Twelve cable sockets at the back of a motion platform need a common panel that goes on after the cables have been drawn through the hollow base. The base beam's flat face is 84 mm high. Measured from the panel's centre, it has twelve 50 mm openings in a row at 60 mm pitch, from -330 to +330 mm, and M6 threads at ±120 and ±360 mm along, 28 mm above and below the row. Each socket has a 26 mm round flange and an M20 x 1.5 stub 11 mm long, with a flat 9 mm from its axis. A nut 5 mm thick and 24 mm across flats holds it from behind. Plugs are screwed on and off by hand, indoors, and no socket may turn. Forty panels a year.

With an 11 mm stub and a 5 mm nut, 6 mm is left for the panel. In S235 that is stiff enough for plugs screwed on by hand. Laser cutting makes the outline and all twenty holes in one setting, without a tool to pay for at 40 a year.

The socket holes are 20.3 mm circles with a flat 9.15 mm from the centre. The flat stops each socket from turning while its nut is tightened. The 50 mm openings behind clear the nuts, which are about 28 mm over their corners.

The plate is 760 × 76 mm, so it stays on the beam's flat face and leaves 10 mm from the screw centres to the long edges. Eight 6.6 mm holes take the M6 screws. The middle four lie between sockets, where a key can reach them.

CAD program (FreeCAD, mm):

```python
"""Connector plate."""

import math

import FreeCAD as App
import Part
from FreeCAD import Vector

CLEAR = {3: 3.4, 4: 4.5, 5: 5.5, 6: 6.6, 8: 9, 10: 11, 12: 13.5}
ENTRY_T = 6
ENTRY_R = 8
ENTRY_SCREW = 6
SOCKET_THREAD = 20
SOCKET_FLAT = 9
SOCKET_PITCH = 60
SOCKET_PLAY = 0.3
SOCKET_X = [SOCKET_PITCH * (k - 5.5) for k in range(12)]
CONNECTOR_L, CONNECTOR_W, CONNECTOR_GAUGE = 760, 76, 28


def flatted(play=0):
    """The section of a socket's thread; its flat keeps the socket from turning."""
    radius = (SOCKET_THREAD + play) / 2
    flat_y = -SOCKET_FLAT - play / 2
    half = math.sqrt(radius**2 - flat_y**2)
    left, right = Vector(-half, flat_y, 0), Vector(half, flat_y, 0)
    arc = Part.Arc(right, Vector(0, radius, 0), left).toShape()
    flat = Part.LineSegment(left, right).toShape()
    return Part.Face(Part.Wire([arc, flat]))


def socket_panel(size, thickness, sockets, screws=()):
    length, width, radius = size
    panel = Part.makeBox(length, width, thickness, Vector(-length / 2, -width / 2, 0))
    corners = [e for e in panel.Edges if e.BoundBox.ZLength > thickness / 2]
    panel = panel.makeFillet(radius, corners)

    hole = flatted(SOCKET_PLAY).extrude(Vector(0, 0, thickness))
    holes = [hole.translated(Vector(x, y, 0)) for x, y in sockets]
    for x, y in screws:
        holes.append(Part.makeCylinder(CLEAR[ENTRY_SCREW] / 2, thickness, Vector(x, y, 0)))
    return panel.cut(holes)


CONNECTOR_OUTLETS = [(x, 0) for x in SOCKET_X]
CONNECTOR_HOLES = [(n * SOCKET_PITCH, side * CONNECTOR_GAUGE) for n in (-6, -2, 2, 6) for side in (-1, 1)]

plate = socket_panel((CONNECTOR_L, CONNECTOR_W, ENTRY_R), ENTRY_T, CONNECTOR_OUTLETS, CONNECTOR_HOLES)

result = plate
Part.show(result)
```
